The last pinion of a servo's gear train drives the output gear and must be joined to the wheel that turns it. It runs on a fixed 1.99 mm pin, between a gear that ends at height 0 and a bush face at 6.0 mm; the output gear, 10.0 mm away, has 29 teeth of module 0.5 at 20 degrees, shifted by -0.45, up to 3.25 mm, and takes 189 N at stall. The wheel is a separate disc, 13.2 mm across and 2.0 mm thick, that must clear the output gear's top and be driven between 3.25 and 5.85 mm, passing on about 0.56 N m, the last mesh's losses included; the pair is greased, and 50,000 are made a year.

Ten millimetres between centres and 29 teeth leave 11 for the pinion. They are shifted out by 0.45 for a thicker root, to 6.85 mm over the tips.

The toothed length is 3.8 mm. The output gear uses the lower 3.2 mm, and the rest lifts the wheel 0.6 mm clear of it. Above that the tooth tips are turned down to 6.1 mm for 2.0 mm. This stub is pressed into a matching hole in the wheel, so torque passes tooth by tooth, and the hob can run straight through.

With 189 N on 3.2 mm the flanks see an estimated 1,700 MPa, so the pinion is case-hardening steel, hardened after hobbing and ground on both end faces.

The bore is reamed to 2.01 mm, 0.02 mm over the pin, because pressing the wheel on closes it slightly. At 5.8 mm overall, 0.2 mm of float is left.

CAD program (build123d, mm):

```python
"""Third pinion, drawn upside down: z = 0 is the stub's end, which is the upper end in the servo."""

from math import acos, cos, pi, radians, sin, tan
from typing import NamedTuple
from build123d import *

class Teeth(NamedTuple):
    module: float
    count: int
    shift: float
    tip: float
    thinned: float  # its share of the backlash


class Cluster(NamedTuple):
    """A wheel and the pinion whose turned-down teeth are pressed into it."""

    wheel: Teeth
    wheel_face: float
    pinion: Teeth
    pinion_face: float
    spigot_d: float
    spigot_l: float
    pilot_d: float


PRESSURE_ANGLE, TOOTH_BREAK = 20, 0.15
GEAR_3 = Cluster(Teeth(0.3, 43, -0.45, 13.2, 0.02), 2.0, Teeth(0.5, 11, 0.45, 6.85, 0.01), 3.8, 6.1, 2.0, 5.1)
GEAR_BORE = 2.01  # the pinions take this stock reamer, since pressing the wheel on closes their bore


def polar(r, angle):
    return r * cos(angle), r * sin(angle)


def turned(profile, x=0.0, y=0.0):
    """The solid of a (radius, height) outline about an upright axis."""
    with BuildPart() as solid:
        with BuildSketch(Plane.XZ.offset(-y)):
            with Locations((x, 0)):
                Polygon(*profile, align=None)
        revolve(axis=Axis((x, y, 0), (0, 0, 1)))
    return solid.part


def teeth(gear, thinner=0.0):
    """An involute outline with a tooth on +X and rounded roots."""
    m, z, alpha = gear.module, gear.count, radians(PRESSURE_ANGLE)
    base, tip = m * z / 2 * cos(alpha), gear.tip / 2
    root = m * (z / 2 - 1.25 + gear.shift)
    foot = root + 0.2 * m

    def half(r):
        at = acos(min(base / r, 1))
        return (pi / 2 + 2 * gear.shift * tan(alpha) - (gear.thinned + thinner) / m) / z + tan(alpha) - alpha - tan(at) + at

    start = max(base, foot)
    radii = [start + (tip - start) * (k / 4) ** 1.5 for k in range(5)]
    with BuildSketch() as plan:
        with BuildLine():
            for middle in (2 * pi * k / z for k in range(z)):
                for side in (-1, 1):
                    Spline([polar(r, middle + side * half(r)) for r in radii])
                    if base > foot:
                        Line(polar(foot, middle + side * half(base)), polar(base, middle + side * half(base)))
                ThreePointArc(polar(tip, middle - half(tip)), polar(tip, middle), polar(tip, middle + half(tip)))
                ThreePointArc(polar(foot, middle + half(foot)), polar(root, middle + pi / z), polar(foot, middle + 2 * pi / z - half(foot)))
        make_face()
    return plan.sketch


def pinion_blank(gear):
    bore, spigot, tip, c = GEAR_BORE / 2, gear.spigot_d / 2, gear.pinion.tip / 2, TOOTH_BREAK
    length = gear.spigot_l + gear.pinion_face
    return [(bore, 0), (spigot - c, 0), (spigot, c), (spigot, gear.spigot_l), (tip, gear.spigot_l), (tip, length - c), (tip - c, length), (bore, length)]


gear = GEAR_3

with BuildPart() as part:
    extrude(teeth(gear.pinion), amount=gear.spigot_l + gear.pinion_face)
    add(turned([(r + 0.01 * (r == gear.pinion.tip / 2), z) for r, z in pinion_blank(gear)]), mode=Mode.INTERSECT)

result = part.part
```
